Four spacers hold the deck of a serving robot's tray tower above the plate below it. We need 8,000 a year.

- The faces of the two plates are 63 mm apart and must stay parallel.
- An M6 × 16 screw enters each end on the spacer's axis: from below through 4 mm of plate, from above through 5 mm.
- The weight above, 760 N, lies nearer the front pair: each front spacer carries some 275 N of it, each rear one 105 N. A push on the robot's head adds or takes off some 115 N.
- Two of them pass through a 23 mm hole in a plastic cover, which must not touch them.
- Dry, indoors, hidden in use.

The length is the only size that matters closely, so the part is turned from round bar: both ends are faced square and tapped on the same axis.

I take 20 mm bar and leave its outside as drawn. It clears the cover's hole by 1.5 mm all round, and its broad ends help to keep the deck from rocking. The loads, at most about 390 N on a front spacer, put less than 1.5 MPa on such a section, even at its tapped ends, so aluminium serves and machines fast.

The M6 threads are 14 mm deep. The screws engage by 12 mm below and 11 mm above, nearly twice their diameter, as a thread in aluminium should. The core holes go 4 mm deeper for the tap and still leave 27 mm solid between them. A 0.5 mm chamfer takes the burr off each end, so that the faces seat flat.

The model, in CadQuery:

```python
"""Upper post."""

import cadquery as cq

SUPPORT_Z = 199
SUPPORT_T = 4
DECK_Z = 266
POST_D, POST_THREAD = 20, 14

SUPPORT_TOP = SUPPORT_Z + SUPPORT_T
UPPER_POST_L = DECK_Z - SUPPORT_TOP
length = UPPER_POST_L

part = (
    cq.Workplane("XY")
    .circle(POST_D / 2)
    .extrude(length)
    .faces("|Z")
    .edges()
    .chamfer(0.5)
)
for end in ("<Z", ">Z"):
    part = part.faces(end).workplane(origin=(0, 0, 0)).hole(6, POST_THREAD)
    part = part.faces(end).workplane(origin=(0, 0, 0)).hole(5, POST_THREAD + 4)

result = part
```
